The last housing of a robot arm, 88 mm across, holds force sensor and tool electronics. Depths run from its joint end; angles are about its axis.

- Joint: spigot 77.95 mm, 9 mm deep; eight radial M3 threads 4.5 mm deep, from 22.5°; a 3 mm pin at 0°, 3.5 mm deep. A rubber ring 9 mm wide and 1.2 mm thick covers the screws, flush.
- Circuit board, 60 mm, on 6 mm spacers: four M3 on a 50 mm circle from 60°, reached from the joint end.
- Sensor: 59.95 mm across, from 36.7 to 47.7 mm; four M4 threads on a 50 mm circle from 22.5°; leads at radius 26 mm, 180°. An O-ring 60 x 2.5 seals round it.
- Tool flange: 63 mm, on the sensor, to 57.7 mm. It may touch only the sensor.
- Socket M8 x 1, radial, 25 mm deep at 0°; its flat collar, 12 mm across, sits on the outside.

Tool wires pass the middle. Stops bend it with 110 Nm. 2,000 a year.

All main faces are round, so the housing is turned from 6061-T6. A web divides it: electronics on the joint side, sensor on the tool side.

The web is 5 mm thick. At 110 Nm the most loaded sensor screw pulls 2 × 110 / (4 × 0.025 m) = 2,200 N, 5 mm inside the pocket's wall. From the screw's 7 mm head the load spreads at 45° to 7 + 2 × 5 = 17 mm of the wall. That is 11,000 / (17 × 5² / 6) = 155 MPa, which 6061-T6 bears: it yields at 240 MPa or more.

A 60 mm recess, 3 mm deep, centres the sensor. Then the bore widens to 64 mm. This squeezes the 2.5 mm O-ring into a 2 mm gap and leaves 0.5 mm round the flange, so the tool's force goes through the sensor. The housing ends at 50.7 mm, and 7 mm of the flange stands out.

The joint end has a 78 mm socket with a ledge at 9 mm. Behind it a 74 mm bore makes room for the board. The web has a 20 mm hole for the wires and a 6 mm one for the sensor's leads.

On the round outside the socket's flat collar would touch only along a line, with gaps of 0.4 mm at its sides, and could not seal there. So the M8 hole has a spot face of 13 mm, 0.5 mm deep. This leaves 6.5 mm of wall for the thread.

CAD program (CadQuery, mm):

```python
"""Tool housing."""

import cadquery as cq

WRIST_2_OFFSET = 119.85
WRIST_3_OFFSET = 116.55
LEAD_IN = 0.5
CLEARANCE = {3: 3.4, 4: 4.5, 5: 5.5, 6: 6.6, 8: 9, 10: 11}
COUNTERSINK = 2.24  # ISO 10642 head, in screw diameters
HEAD_SUNK = 0.3
SEAM_GAP = 1
KEY_SLOT = 3.4
KEY_DEPTH = 6

WRIST_D = 88
WRIST_PORT_Z = WRIST_2_OFFSET - 61 - SEAM_GAP
RING_W = 9
RING_T = 1.2
SPIGOT = 78
SEAM_SCREW, SEAM_SCREWS = 3, 8
SEAT_R = WRIST_D / 2 - RING_T

TOOL_L = WRIST_3_OFFSET - WRIST_PORT_Z - SEAM_GAP
TOOL_D = 63
TOOL_T = 10
TOOL_PROUD = 7
TOOL_CIRCLE = 50
TOOL_BORE, SENSOR_D, SENSOR_T, SENSOR_ANGLE, TOOL_WEB = 20, 60, 11, 22.5, 5
TOOL_FLOOR = TOOL_L - TOOL_T - SENSOR_T - TOOL_WEB
TOOL_BOARD_CIRCLE = 50
TOOL_BOARD_ANGLE = 60
SENSOR_LEAD_R = 26
SENSOR_LEAD_HOLE = 6
SOCKET_DEPTH = 25
SOCKET_D = 8
SOCKET_FACE_D, SOCKET_FACE_DEPTH = 13, 0.5  # spot face for the socket's flat collar
FRONT_CHAMFER = 2


def tool_housing_profile():
    front, web = TOOL_PROUD - TOOL_L, -TOOL_FLOOR - TOOL_WEB
    r, bore, sensor, tool = WRIST_D / 2, TOOL_BORE / 2, SENSOR_D / 2, TOOL_D / 2 + 0.5
    spigot, ledge = SPIGOT / 2, SPIGOT / 2 - 2
    return [
        (bore, web),
        (sensor, web),
        (sensor, web - 3 + LEAD_IN),
        (sensor + LEAD_IN, web - 3),
        (tool, web - 3),
        (tool, front),
        (r - FRONT_CHAMFER, front),
        (r, front + FRONT_CHAMFER),
        # A port's end from outside to inside, its face at z = 0
        (r, -RING_W),
        (SEAT_R, -RING_W),
        (SEAT_R, 0),
        (spigot + LEAD_IN, 0),
        (spigot, -LEAD_IN),
        (spigot, -RING_W),
        (ledge, -RING_W),
        (ledge, -TOOL_FLOOR),
        (bore + LEAD_IN, -TOOL_FLOOR),
        (bore, -TOOL_FLOOR - LEAD_IN),
    ]


def countersink(d, depth):
    """A seam screw's cutter on the +x side, its mouth on the ring's seat."""
    mouth, r = COUNTERSINK * d / 2 + HEAD_SUNK, CLEARANCE[d] / 2
    return (
        cq.Workplane("XZ", origin=(SEAT_R, 0, -RING_W / 2))
        .polyline([(0, 0), (0, mouth), (r - mouth, r), (-depth, r), (-depth, 0)])
        .close()
        .revolve(360, (0, 0), (1, 0))
    )


piece = cq.Workplane("XZ").polyline(tool_housing_profile()).close().revolve(360, (0, 0), (0, 1))

# Seam screws and key slot
screw = countersink(SEAM_SCREW, SEAT_R - SPIGOT / 2 + 1)
for k in range(SEAM_SCREWS):
    piece = piece.cut(screw.rotate((0, 0, 0), (0, 0, 1), 360 * (k + 0.5) / SEAM_SCREWS))
piece = piece.cut(
    cq.Workplane("XY", origin=((SEAT_R + SPIGOT / 2) / 2, 0, 0))
    .rect(SEAT_R - SPIGOT / 2 + 1, KEY_SLOT)
    .extrude(-KEY_DEPTH)
)

# Holes through the web
floor = cq.Workplane("XY", origin=(0, 0, -TOOL_FLOOR))
piece = piece.cut(
    floor.polarArray(TOOL_CIRCLE / 2, SENSOR_ANGLE, 360, 4).circle(CLEARANCE[4] / 2).extrude(-TOOL_WEB)
)
piece = piece.cut(
    floor.polarArray(TOOL_BOARD_CIRCLE / 2, TOOL_BOARD_ANGLE, 360, 4).circle(3 / 2).extrude(-TOOL_WEB)
)
piece = piece.cut(
    floor.pushPoints([(-SENSOR_LEAD_R, 0)]).circle(SENSOR_LEAD_HOLE / 2).extrude(-TOOL_WEB)
)

# Socket in the side
socket = cq.Workplane("YZ", origin=(WRIST_D / 2, 0, -SOCKET_DEPTH))
piece = piece.cut(
    socket.workplane(offset=1).circle(SOCKET_FACE_D / 2).extrude(-(SOCKET_FACE_DEPTH + 1))
)  # the cutter starts 1 mm outside the round
piece = piece.cut(socket.circle(SOCKET_D / 2).extrude(-9))

result = piece
```
